This piece turns with a small arm's pan servo and carries the servo that tilts the arm. Datum: pan axis, on the top face of the pan horn; x forward, z up; mm.

- Below: horn 20 across, four M3 threads on a 14 circle, central screw with a 5.7 head that must stay reachable.
- Tilt servo, lying on its side: axis along y at x = 20, z = 15.5, output toward −y. Undersides of its flanges at y = −7.9; holes on 49.5 (x) by 10 (z), centred at x = 10. Case 40.4 x 20, reaching to y = 18.7.
- Same axis, far side: a 3 x 8 x 4 bearing, whose inner ring must be held from y = 25.5 outward.
- The arm's fork swings round it: inner faces at y = ±26, its web 50 from the tilt axis.

Either servo can stall at 1.0 N m. Indoor use; 200 a year.

One folded sheet can join the horn, the flanges and the bearing: a floor, two tabs and a back wall. I use 2 mm aluminium 5052, laser-cut and bent at 2 mm inside radius, which this alloy takes without cracking.

The floor lies on the horn, with four 3.2 mm holes and an 8 mm centre hole for the spline screw. A tongue between the tabs runs to y = −13, so the two horn screws on that side also have floor to clamp. The servo's case starts 3.5 mm above the floor, which leaves room for the horn screws' heads.

The tabs are 8.5 mm wide and take the flanges. A stall puts 1.0 / 0.0495 = 20 N on each, in the tab's own plane. Round reliefs end the slits beside their bends.

The back wall's outer face is at y = 24. A clinch nut in its 4.2 mm hole stands out 1.5 mm and so sets the bearing at 25.5 without shims. Four further 3.8 mm holes are in the floor.

CAD program (OpenSCAD, mm):

```openscad
// Servo holder.

$fn = 96;
eps = 0.01;

M3_HOLE = 3.2;
SERVO_MID = 10;
SERVO_HOLE_PITCH = [49.5, 10];
SPLINE_TOP = 16.1;
HORN_TOP = SPLINE_TOP + 2;
HORN_PCD = 14;
ALU = 2;
BEND_R = 2;
PIVOT_HOLE = 8;
TILT_X = 2 * SERVO_MID;
TILT_RISE = 15.5;
FORK_W = 56;
HOLDER_L = 58;
HOLDER_H = 28;
WALL_L = 44;
WALL_Y = 24;
WALL_R = 5;
TAB_W = 8.5;
TAB_R = 4;
LEDGE_Y = 16;
TONGUE_Y = -13;
TONGUE_R = 3;
LEDGE_R = 1;
RELIEF = 2;
SPARE_HOLE = 3.8;
SPARE_Y = [0.8, 10.8];
TAB_Y = HORN_TOP + ALU - FORK_W / 2;
CLINCH_HOLE = 4.2;
CORNERS = [[1, -1], [1, 1], [-1, -1], [-1, 1]];  // signs of x and y for the four flange holes

outer = ALU + BEND_R;

function polar(r, angle) = [r * cos(angle), r * sin(angle)];

// The four flange holes: x from the pan axis, y from the height of the tilt axis.
function servo_holes() =
    [for (s = CORNERS) [SERVO_MID + s[0] * SERVO_HOLE_PITCH[0] / 2, s[1] * SERVO_HOLE_PITCH[1] / 2]];

function horn_holes(turn = 0) = [for (k = [0:3]) polar(HORN_PCD / 2, turn + 90 * k)];

function holder_spare_holes() =
    [for (side = [1, -1], y = SPARE_Y) [SERVO_MID + side * SERVO_HOLE_PITCH[0] / 2, y]];

// A rectangle centred on x = 0, from y0 up to y1.
module strip(width, y0, y1) {
    translate([-width / 2, y0]) square([width, y1 - y0]);
}

// The flat floor of the servo holder, up to where its bends begin; the pan axis is the origin.
module holder_base() {
    tab_root = TAB_Y + outer;
    wall_root = WALL_Y - outer;
    tongue = HOLDER_L - 2 * (TAB_W + RELIEF);

    difference() {
        translate([SERVO_MID, 0]) difference() {
            union() {
                // Only the corners at the ledges are rounded; the ends are cut off square.
                intersection() {
                    offset(r = -LEDGE_R) offset(delta = LEDGE_R)
                        offset(r = LEDGE_R) offset(delta = -LEDGE_R) {
                            strip(HOLDER_L, tab_root - 3 * LEDGE_R, LEDGE_Y);
                            strip(WALL_L, tab_root, wall_root + 3 * LEDGE_R);
                        }
                    strip(HOLDER_L + 2, tab_root, wall_root);
                }
                offset(r = TONGUE_R) offset(delta = -TONGUE_R)
                    strip(tongue, TONGUE_Y, LEDGE_Y);
            }
            for (side = [1, -1])
                translate([side * (tongue + RELIEF) / 2, tab_root]) circle(d = RELIEF);
        }
        circle(d = PIVOT_HOLE);
        for (p = horn_holes(45))
            translate(p) circle(d = M3_HOLE);
    }
}

// The back wall above its bend; y is the height over the floor's underside.
module holder_wall() {
    difference() {
        translate([SERVO_MID, 0]) hull() {
            strip(WALL_L, outer, outer + 1);
            for (side = [1, -1])
                translate([side * (WALL_L / 2 - WALL_R), HOLDER_H - WALL_R]) circle(WALL_R);
        }
        translate([TILT_X, TILT_RISE]) circle(d = CLINCH_HOLE);
    }
}

// The two tabs for the servo's flanges, above their bends.
module holder_tabs() {
    difference() {
        translate([SERVO_MID, 0])
            for (m = [0, 1])
                mirror([m, 0]) translate([HOLDER_L / 2 - TAB_W, 0]) hull() {
                    translate([0, outer]) square([TAB_W, 1]);
                    translate([0, outer]) square([TAB_W - TAB_R, HOLDER_H - outer]);
                    translate([TAB_W - TAB_R, HOLDER_H - TAB_R]) circle(TAB_R);
                }
        for (p = servo_holes())
            translate([p[0], TILT_RISE + p[1]]) circle(d = M3_HOLE);
    }
}

// A quarter ring of the aluminium sheet, its outer faces on the axes,
// with a sliver of flat sheet at each end to run into its neighbours.
module bend_section() {
    intersection() {
        translate([outer, outer]) difference() {
            circle(outer);
            circle(BEND_R);
        }
        square(outer);
    }
    translate([outer, 0]) square([eps, ALU]);
    translate([0, outer]) square([ALU, eps]);
}

// A bend along x, centred on x = 0.
module bend(length) {
    rotate([90, 0, 90]) linear_extrude(length, center = true) bend_section();
}

// A sheet standing upright, with its back at y.
module upright(y) {
    translate([0, y, 0]) rotate([90, 0, 0]) linear_extrude(ALU) children();
}

difference() {
    union() {
        linear_extrude(ALU) holder_base();

        translate([SERVO_MID, WALL_Y, 0]) mirror([0, 1, 0]) bend(WALL_L);
        upright(WALL_Y) holder_wall();

        for (side = [1, -1])
            translate([SERVO_MID + side * (HOLDER_L - TAB_W) / 2, TAB_Y, 0]) bend(TAB_W);
        upright(TAB_Y + ALU) holder_tabs();
    }
    for (p = holder_spare_holes())
        translate([p[0], p[1], -eps]) cylinder(d = SPARE_HOLE, h = ALU + 2 * eps);
}
```
